- Common shaft of two support legs that catch a loaded stair climber as it tips onto a landing.
- Datum: mid-length of the shaft.
- Turns 77° on two fixed 20 mm stubs, whose collars face each other 375 mm apart. Each stub carries a flanged bush: 23 mm outside, 16.5 long in all, flange 1.5 thick.
- Legs: 38 mm wide, centred 158 mm to each side.
- A linear actuator acts on two crank plates centred 30 mm to the left, at up to 80 mm from the axis.
- Actuator force: 12 kN rated, 15 kN at its limit. It bends the shaft as well as turning it.
- Dirt and water; no regular greasing.
- One per machine, 300 a year.

Bending governs. The bushes stand about 355 mm apart, and 15 kN acts 30 mm off the middle, which gives 1.29 kN m. A 38.1 mm tube with 7.94 mm wall sees 269 MPa, inside S355. With a 4 mm wall it would be 390 MPa and yield. Torque of up to 1.2 kN m, shared by the legs, adds 62 MPa of shear.

The tube is sawn to 371.5 mm, which leaves 0.3 mm of play at each bush flange. The thick wall also gives room for the bushes: each end is opened from its 22.2 mm bore to a 23 mm seat, 17.5 mm deep.

Legs and cranks are welded on first. The seats are reamed afterwards, because the welds pull the tube and the two bushes must stay in line.

CAD program (build123d, mm):

```python
"""Leg tube, along z from its left end to its right; the brief's datum lies at half its length, z = LEG_TUBE_HALF."""

from build123d import *

SIDES = (1, -1)  # way along z in which a seat is drilled: from the left end, from the right end
REAM_STOCK = 0.5
TRACK_X = 217
GAP = 47.625
PLATE_T = 2.66
INNER_X = TRACK_X - GAP / 2 - PLATE_T
LEG_TUBE_D = 38.1
LEG_TUBE_T = 7.94
STUB_COLLAR = 3
BUSH_D = 23
BUSH_FLANGE = 1.5
BUSH_SEAT = 17
LEG_TUBE_HALF = INNER_X - STUB_COLLAR - BUSH_FLANGE - 0.3


def stepped(steps, edge, bore=False):
    """Outline (radius, z) of steps (diameter, length) from z = 0, with its corners broken, but for those inside a drilled bore."""
    points, z, way = [], 0, -1 if bore else 1
    for k, (d, length) in enumerate(steps):
        first, last = (min(edge, way * (d - steps[j][0]) / 2) * (not bore or d > 12) if 0 <= j < len(steps) else edge for j in (k - 1, k + 1))
        points += [(d / 2 - way * first, z), (d / 2, z + first)] if first >= edge > 0 else [(d / 2, z)]
        z += length
        points += [(d / 2, z - last), (d / 2 - way * last, z)] if last >= edge > 0 else [(d / 2, z)]
    return points


def turned(outside, inside=(), edge=0.5, start=0):
    """A round piece along z from its outer and inner steps."""
    length = sum(step[1] for step in outside)
    hollow = stepped(inside, edge, True)[::-1] if inside else [(0, length), (0, 0)]
    with BuildPart() as piece:
        with BuildSketch(Plane.XZ.shift_origin((0, 0, start))):
            Polygon(*stepped(outside, edge), *hollow, align=None)
        revolve(axis=Axis.Z)
    return piece.part


def round_tube(d, wall, length):
    return turned([(d, length)], [(d - 2 * wall, length)], 0)


def drilled(start, way, d, depth, point=False):
    """The room that a drill takes, with its 118 degree point if the hole is blind."""
    with BuildPart() as hole:
        with BuildSketch(Plane.XZ):
            Polygon((0, 0), (d / 2, 0), (d / 2, depth), (0, depth + point * 0.3 * d), align=None)
        revolve(axis=Axis.Z)
    return hole.part.moved(Location(Plane(start, z_dir=way)))


with BuildPart() as tube:
    add(round_tube(LEG_TUBE_D, LEG_TUBE_T, 2 * LEG_TUBE_HALF))
    for k in SIDES:  # seats of the bushes
        end = (0, 0, LEG_TUBE_HALF * (1 - k)), (0, 0, k)
        add([drilled(*end, BUSH_D - REAM_STOCK, BUSH_SEAT + REAM_STOCK, True), drilled(*end, BUSH_D, BUSH_SEAT + REAM_STOCK)], mode=Mode.SUBTRACT)

result = tube.part
```
